This shaft drives and carries a car's right rear wheel. Distances run inboard from the wheel face.

- Wheel: its brake drum or rotor is centred on 71.1 mm; five pressed-in 7/16-20 studs for 12 mm holes on 120.65 mm, and spare holes on 114.3 mm.
- Seal: 50.8 mm bore, from 60.2 to 71.2 mm. Bearing: 39.69 mm bore, from 71.2 to 93.3 mm, then a 14 mm pressed collar. All slide on from the inner end.
- Four 9/16 inch nuts, on a 52 mm radius behind the flange, must be reached from outside.
- Differential: 31-tooth, 24/48-pitch, 45° spline to ANSI B92.1, at least 40 mm long, ending within 780 mm.
- Torque 3,000 N m. Separately, 6 kN upwards and 1,700 N m of bending at the wheel face.
- The maker's lathe takes 650 mm, and there is no hob for this spline.
- 1,500 a year.

Flange and shaft are one 42CrMo4 forging, so no weld carries the wheel. At 787 mm over all it is too long for the lathe; it is milled, induction-hardened and ground between centres.

The diameters fall towards the inner end, so that every part slides on: 50.8 mm at the seal, 39.72 at the bearing for a 0.03 mm press fit, 35 in the shank, 33.8 over the spline. At 3,000 N m the shank has 356 MPa in shear and the 31.76 mm spline root 477. The bending leaves about 2,030 N m where the shank begins, or 480 MPa, which needs the hard skin and a fatigue test.

A 14 mm fillet leads the seal land into the hub. The flange is 158 x 11 mm, with one 24 mm hole on the nuts' circle for a socket. The 46 mm spline is milled with straight flanks, within 0.02 mm of the involute but not true to the standard's form.

The part in CadQuery (millimetres):

```python
"""Right shaft. The origin is in the wheel face and z runs outboard, so places inboard are negative."""

from math import pi, radians, sin, tan
import cadquery as cq

BRAKE_SPACE = 63.5
CHAMFER = 1
BRAKE_PLATE_GAP = 3.3  # over the buyer's 1/8 inch brake plate the retainer squeezes seal and cup by 0.1; until then the nuts are only snug
BEARING_BORE = 39.69
SEAL_W = 11
FLANGE_D, FLANGE_T, REGISTER_D, REGISTER_H = 158, 11, 71.1, 11
HUB_D, HUB_Z, HUB_FILLET, LAND_D, ROOT_R = 82, -15, 14, 50.8, 1.5
STUD_CIRCLE, STUD_HOLE, SPARE_CIRCLE, SPARE_HOLE, SPARE_ANGLE, HOLE_CHAMFER = 120.65, 12, 114.3, 13.5, 22, 0.5
ACCESS_D, ACCESS_R, ACCESS_ANGLE = 24, 52, 25  # on the circle of the retainer's nuts, for a 9/16 inch socket
SEAL_Z = BRAKE_PLATE_GAP - BRAKE_SPACE
SHOULDER_Z = SEAL_Z - SEAL_W
JOURNAL_D, JOURNAL_END, SHANK_D, SHANK_START = BEARING_BORE + 0.03, -112, 35, -132
SHAFT_L = {-1: 720, 1: 776}  # the differential lies left of the middle
CENTRE_D, CENTRE_L, CENTRE_CONE = 4, 10, 8
SPLINE_TEETH, SPLINE_D, SPLINE_L, SPLINE_LAND, SHANK_TAPER = 31, 33.8, 46, 58, 6
SPLINE_PITCH_D, SPLINE_TOOTH, SPLINE_ROOT_R = SPLINE_TEETH * 25.4 / 24, 1.8, 0.5
GROOVE_ANGLE, RUN_OUT_R = 97, 6  # no hob has this form: the flanks are milled straight, within 0.02 of the involute


def nearest(*points):
    """The corner next to each point."""
    selector = cq.selectors.NearestToPointSelector(points[0])
    for p in points[1:]:
        selector = selector + cq.selectors.NearestToPointSelector(p)
    return selector


def flange_holes(hand):
    """(diameter, circle's radius, count, first angle) of the stud holes, the spare holes and the socket hole."""
    return [(STUD_HOLE, STUD_CIRCLE / 2, 5, 0), (SPARE_HOLE, SPARE_CIRCLE / 2, 5, hand * SPARE_ANGLE),
            (ACCESS_D, ACCESS_R, 1, -hand * ACCESS_ANGLE)]


def shaft_section(hand):
    tip = -SHAFT_L[hand]
    points = [(0, REGISTER_H), (0, tip), (SPLINE_D / 2, tip), (SPLINE_D / 2, tip + SPLINE_LAND), (SHANK_D / 2, tip + SPLINE_LAND + SHANK_TAPER),
              (SHANK_D / 2, SHANK_START), (JOURNAL_D / 2, JOURNAL_END), (JOURNAL_D / 2, SHOULDER_Z), (LAND_D / 2, SHOULDER_Z),
              (LAND_D / 2, HUB_Z), (HUB_D / 2, HUB_Z), (HUB_D / 2, -FLANGE_T), (FLANGE_D / 2, -FLANGE_T),
              (FLANGE_D / 2, 0), (REGISTER_D / 2, 0), (REGISTER_D / 2, REGISTER_H), (0, REGISTER_H)]
    return (
        cq.Sketch()
        .polygon(points)
        .vertices(nearest((LAND_D / 2, HUB_Z))).fillet(HUB_FILLET).reset()
        .vertices(nearest((JOURNAL_D / 2, SHOULDER_Z), (HUB_D / 2, -FLANGE_T))).fillet(ROOT_R).reset()
        .vertices(nearest((REGISTER_D / 2, 0))).fillet(CHAMFER).reset()
        .vertices(nearest((REGISTER_D / 2, REGISTER_H), (FLANGE_D / 2, 0), (FLANGE_D / 2, -FLANGE_T), (LAND_D / 2, SHOULDER_Z),
                          (SPLINE_D / 2, tip))).chamfer(CHAMFER).reset()
    )


def groove_corner():
    """Where a spline groove's flanks would meet, with one of them level."""
    half_gap = pi / SPLINE_TEETH - SPLINE_TOOTH / SPLINE_PITCH_D
    level = SPLINE_PITCH_D / 2 * sin(radians(GROOVE_ANGLE / 2) - half_gap)
    return level * tan(radians(90 - GROOVE_ANGLE / 2)), level


def spline_groove():
    """A vee with a round root. One flank runs out in an arc."""
    x, y = groove_corner()
    return (
        cq.Workplane("ZX", origin=(x + RUN_OUT_R, y, 0))
        .slot2D(2 * SPLINE_L + 2 * RUN_OUT_R, 2 * RUN_OUT_R)
        .extrude(RUN_OUT_R, taper=90 - GROOVE_ANGLE)
        .faces("<Y").edges().fillet(SPLINE_ROOT_R)
    )


hand = 1

groove, tip = spline_groove().val(), -SHAFT_L[hand]
shaft = cq.Workplane("XZ").placeSketch(shaft_section(hand)).revolve(360, (0, 0, 0), (0, 1, 0))

for d, radius, count, start in flange_holes(hand):
    shaft = (
        shaft.copyWorkplane(cq.Workplane("XY"))
        .polarArray(radius, start, 360, count)
        .cskHole(d, d + 2 * HOLE_CHAMFER, 90)
    )

for end in (cq.Plane((0, 0, REGISTER_H), (1, 0, 0), (0, 0, 1)), cq.Plane((0, 0, tip), (1, 0, 0), (0, 0, -1))):
    shaft = shaft.copyWorkplane(cq.Workplane(end)).cskHole(CENTRE_D, CENTRE_CONE, 90, CENTRE_L)

shaft = (
    shaft.copyWorkplane(cq.Workplane("XY", origin=(0, 0, tip)))
    .polarArray(0, 0, 360, SPLINE_TEETH)
    .cutEach(lambda loc: groove.moved(loc), useLocalCoords=True)
)

result = shaft
```
